People lean on the front edge of a rack loader with up to 300 N, and its front cover has to take that. Lengths run rightward from the seam with the analyzer, depths forward from the deck's edge. The track's cover ends at depth 124.5 and height 930, the side panel's outer face is at length 715, and the doors below end at height 684. The neighbouring cover at the seam has its front at depth 215. Steel supports at lengths 50, 385 and 620 will be cut to fit the underside of the top. Two steel hangers, at lengths 150 to 200 and 358 to 408, will be bonded inside the front wall up to height 900 and screwed to the frame; they hold the cover in place. The maker needs 500 a year.

The front wall does the carrying. It is 239 mm high and 3 mm thick, and between the two supports that are 335 mm apart, 300 N gives 25 N m. With 3 x 239² / 6 = 28,600 mm³ that is about 0.9 MPa, very little for ABS. A hand in the middle of the flat top is less certain and needs a press test.

The cover is vacuum formed, which suits a shell of this size at 500 a year. Drawn from the front, its top falls 2° and its right end leans 4°, so it leaves the tool freely. The right front corner has a radius of 88 mm, nearly the full depth of 90 mm: there is no sharp corner for people to walk into, and the sheet thins less.

The seam end, back and underside are open. The cover ends 0.5 mm short of the seam.

CAD program (FreeCAD, mm):

```python
"""Loader fascia. x = 0 is the seam, y = 0 the deck's edge and z = 0 the floor; depths run toward -y."""

import math
import FreeCAD as App
import Part
from FreeCAD import Vector

LEFT = -1598
RIGHT = 715
DECK = 930
GAP = 0.5
FASCIA_LOW = 688
FASCIA_BACK = -125
FASCIA_RIGHT = -215
FASCIA_R = 88
SHELL = 3  # wall; this cover has a draft of 2 on top and 4 at its right end


def lean(high, draft):
    return high * math.tan(math.radians(draft))


def prism(edges, direction):
    return Part.Face(Part.Wire(edges)).extrude(direction)


def loader_fascia_body(inset):
    low, back, left = FASCIA_LOW, FASCIA_BACK, GAP
    right = RIGHT - inset
    front = FASCIA_RIGHT + inset
    radius = FASCIA_R - inset

    # The plan, with its front right corner rounded
    corner = Vector(right - lean(back - front, 4), front, low)
    back_left = Vector(left, back, low)
    front_left = Vector(left, front, low)
    back_right = Vector(right, back, low)
    setback = radius / math.tan(math.radians((90 + 4) / 2))
    center = corner + Vector(-setback, radius, 0)
    arc_start = corner + Vector(-setback, 0, 0)
    arc_mid = center + (corner - center).normalize() * radius
    arc_end = corner + (back_right - corner).normalize() * setback
    plan = [
        Part.LineSegment(back_left, front_left).toShape(),
        Part.LineSegment(front_left, arc_start).toShape(),
        Part.Arc(arc_start, arc_mid, arc_end).toShape(),
        Part.LineSegment(arc_end, back_right).toShape(),
        Part.LineSegment(back_right, back_left).toShape(),
    ]
    body = prism(plan, Vector(0, 0, DECK + 5 - low))

    # It is drawn over a tool from the front, so the top and the right end lean by a draft
    fall = lambda y: DECK - inset - lean(FASCIA_BACK - y, 2)
    x0 = LEFT - 50
    above = Part.makePolygon([
        Vector(x0, -300, fall(-300)),
        Vector(x0, back + 1, fall(back + 1)),
        Vector(x0, back + 1, DECK + 9),
        Vector(x0, -300, DECK + 9),
        Vector(x0, -300, fall(-300)),
    ])
    body = body.cut(prism(above.Edges, Vector(RIGHT + 50 - x0, 0, 0)))

    # The top's front edge, corner and right edge
    top = [e for e in body.Edges if all(abs(v.Z - fall(v.Y)) < 1e-3 for v in e.Vertexes)]
    rounded = [e for e in top if e.CenterOfMass.y < back - 1 and e.CenterOfMass.x > left + 1]
    return body.makeFillet(7 - inset, rounded)


result = loader_fascia_body(0).cut(loader_fascia_body(SHELL))
Part.show(result)
```
